This plate joins a robot arm to its pedestal. Take the centre of its upper face as the datum.

On top stands the arm's base, 245 mm across. Six M10 bolts come down through it on a 210 mm circle, at 30°, 90° and so on, and reach 19 mm below the face. Two 8 mm dowels on the same circle, at 60° and 240°, set the arm's direction; they must stay in the plate when the arm is lifted off.

Below stand four columns of 120 mm square slotted profile, centred at ±80, ±80. Each has M8 threads in three of its cores: at 120, 120; 120, 40; and 40, 120 in its own quadrant.

In a brake stop the arm tips the plate with 1,200 N m. It is used indoors, and we need 100 a year.

The plate has to spread six bolt loads into four hollow columns. The worst bolt pulls 4 x 1,200 / (6 x 0.21) = 3.8 kN.

I mill it from 6061-T6, 280 mm square to match the columns' outer faces, and anodise it. At 20 mm thick it takes the M10 threads directly, with no nuts to reach inside the columns. Over 19 mm of thread the shear is about 3,800 / (0.5 x π x 10 x 19) = 13 MPa.

Twelve M8 screws hold it to the columns. Those at 120, 40 lie 126.5 mm from the centre, so their 14 mm counterbores run under the edge of the arm's base. All heads are therefore sunk 9 mm, which puts an 8 mm head below the face. The dowel holes are reamed to 7.98 mm, so the pins stay in the plate.

CAD program (build123d, mm):

```python
"""Top plate."""

import math
from build123d import *

GRID = 40
WIDE = 3 * GRID
PLATE = 280
TOP_T = 20
COLUMN_AT = (PLATE - WIDE) / 2
CORNERS = [(a, b) for a in (-1, 1) for b in (-1, 1)]
TOP_CORES = [(GRID, GRID), (GRID, -GRID), (-GRID, GRID)]
HEAD_SINK = 9
BASE_PCD = 210
BASE_PINS = (60, 240)
DOWEL_PRESS = 0.02
THREAD = {2.5: (0.45, 2.9, 4.5, 2), 3: (0.5, 3.4, 5.5, 2.5), 4: (0.7, 4.5, 7, 3), 5: (0.8, 5.5, 8.5, 4), 6: (1, 6.6, 10, 5),
          8: (1.25, 9, 13, 6), 10: (1.5, 11, 16, 8), 16: (2, 17.5, 24, 14)}


def polar(r, angle):
    return r * math.cos(math.radians(angle)), r * math.sin(math.radians(angle))


def bolt_circle(r, count, z, start=0, turn=Location()):
    return [Rot(0, 0, start + 360 * k / count) * Pos(r, 0, z) * turn for k in range(count)]


def broken(points, edge):
    """A closed outline with a lead-in chamfer on each square outside corner."""
    corners = [Vector(p) for p in points]
    hand = math.copysign(1, sum(a.cross(b).Z for a, b in zip(corners, corners[1:] + corners[:1])))
    out = []
    for before, corner, after in zip(corners[-1:] + corners[:-1], corners, corners[1:] + corners[:1]):
        a, b = corner - before, after - corner
        if edge and corner.X and a.normalized().cross(b.normalized()).Z * hand > 0.99 and min(a.length, b.length) > 2.2 * edge:
            out += [corner - a.normalized() * edge, corner + b.normalized() * edge]
        else:
            out.append(corner)
    return [(p.X, p.Y) for p in out]


def section(*points, edge=0.5):
    """Half the section of a round piece, as (radius, z)."""
    return Face(Wire.make_polygon([(r, 0, z) for r, z in broken(points, edge)]))


def drilled(d, depth, mouth=None, mouth_depth=0):
    """A hole from z = 0 down, ending in the drill's point; mouth: a wider first part (thread, counterbore)."""
    first = [(mouth / 2, 0), (mouth / 2, -mouth_depth), (d / 2, -mouth_depth)] if mouth else [(d / 2, 0)]
    return Solid.revolve(section((0, 0), *first, (d / 2, -depth), (0, -depth - 0.182 * d), edge=0), 360, Axis.Z)


def bored(d, depth):
    return Solid.make_cylinder(d / 2, depth, Plane.XY.offset(-depth))


def counterbored(d, sink, depth):
    return drilled(THREAD[d][1], depth, THREAD[d][2] + 1, sink)


def cut(cutter, places):
    return [place * cutter for place in places]


def pedestal_holes(cores, z):
    return [Pos(a * (COLUMN_AT + x), b * (COLUMN_AT + y), z) for a, b in CORNERS for x, y in cores]


def base_bolts(z):
    return bolt_circle(BASE_PCD / 2, 6, z, 30)


def base_pins(z):
    return [Pos(*polar(BASE_PCD / 2, angle), z) for angle in BASE_PINS]


with BuildPart() as plate:
    with BuildSketch():
        RectangleRounded(PLATE, PLATE, 3)
    extrude(amount=-TOP_T)
    add(cut(counterbored(8, HEAD_SINK, TOP_T), pedestal_holes(TOP_CORES, 0)), mode=Mode.SUBTRACT)
    add(cut(bored(10, TOP_T), base_bolts(0)) + cut(bored(8 - DOWEL_PRESS, TOP_T), base_pins(0)), mode=Mode.SUBTRACT)

result = plate.part
```
